On a parking fork for robot tools, this part gives the unlocking lever's two links a fixed pivot and stops two jaws at 7° of opening. The pivot's 5.95 mm pin lies 5.5 mm off the face of a 10 mm plate, bored 7 mm along its centre line, and 7 mm ahead of its edge; from the pin's axis, the links' 12 mm eyes start 6.4 mm out, the jaws hinge 16 mm behind and 32.5 mm out, with tails resting 16.8 mm out, the lever's back slopes past at 46°, 6.2 mm away toward the front and the plate, and room ends 44 mm behind and at a cover 12 mm off the plate. A jammed lock under the robot's 100 N push loads the links, leaning 32° forward, with 100 / sin 32° = 189 N; 1,000 a year are needed, each for 20,000 swings in dry dust.

The links push the pin back and away from the plate, with 189 × cos 32° = 160 N trying to lift the block off. I mill it from 6061-T6 aluminium, which won't creep under its screws as plastic would. Hard anodising protects the bore from the turning pin, and the bore is cut to 6.03 mm to leave room for the coat.

A 12 mm neck leaves 0.4 mm beside each link, and its shoulders stay 3 mm behind the eyes. Its end is rounded to 5.5 mm, because a square corner on the plate's side would hit the lever. The body is 27 mm wide and ends 42 mm behind the pin, where its rear corners meet the jaws' tails at 7°.

Four M4 screws sit 8 mm off the centre line, leaving 2.5 mm of plate beside its bore. The front pair shares about (160 × 42 + 100 × 5.5) / 27 = 270 N. Their heads are countersunk, since the 11 mm block leaves only 1 mm under the cover.

The part in FreeCAD (millimetres):

```python
"""Link block. Carries the links' lower pin under the plate; its flanks stop the jaws when they are wide open.

x runs forward from 82 mm behind the pin, y from the centre line, and z from the cover's side up to the plate's face at 11.
"""

import FreeCAD as App
import Part
from FreeCAD import Vector

M4_CLEAR = 4.5
M4_SINK = 9
PIN_HOLE = 6
LEVER_W = 12
BLOCK_H, BLOCK_W, BLOCK_FROM, BLOCK_TO = 11, 27, 40, 73
BLOCK_PIN_X, BLOCK_HOLE = 82, PIN_HOLE + 0.03  # with room for the hard coat
BLOCK_SCREWS = [(46, 8), (67, 8)]  # either side of the plate's bore


def both_sides(*points):
    return [(x, side * y) for x, y in points for side in (-1, 1)]


def block_outline():
    y = -BLOCK_W / 2
    bottom_left = Vector(BLOCK_FROM, y, 0)
    bottom_right = Vector(BLOCK_PIN_X, y, 0)
    tip = Vector(BLOCK_PIN_X + BLOCK_H / 2, y, BLOCK_H / 2)
    top_right = Vector(BLOCK_PIN_X, y, BLOCK_H)
    top_left = Vector(BLOCK_FROM, y, BLOCK_H)
    return Part.Face(Part.Wire([
        Part.LineSegment(bottom_left, bottom_right).toShape(),
        Part.Arc(bottom_right, tip, top_right).toShape(),
        Part.LineSegment(top_right, top_left).toShape(),
        Part.LineSegment(top_left, bottom_left).toShape(),
    ]))


block = block_outline().extrude(Vector(0, BLOCK_W, 0))
block = block.cut(Part.makeCylinder(BLOCK_HOLE / 2, BLOCK_W, Vector(BLOCK_PIN_X, -BLOCK_W / 2, BLOCK_H / 2), Vector(0, 1, 0)))
for x, y in both_sides((BLOCK_TO, (LEVER_W + BLOCK_W) / 2)):  # a neck as wide as the lever is left
    block = block.cut(Part.makeBox(BLOCK_W, BLOCK_W, BLOCK_H, Vector(x, y - BLOCK_W / 2, 0)))
for x, y in both_sides(*BLOCK_SCREWS):
    block = block.cut(Part.makeCylinder(M4_CLEAR / 2, BLOCK_H, Vector(x, y, 0)))
    # 90 degree countersink, open at the bottom
    block = block.cut(Part.makeCone(M4_SINK / 2, M4_CLEAR / 2, (M4_SINK - M4_CLEAR) / 2, Vector(x, y, 0)))

result = block.removeSplitter()
Part.show(result)
```
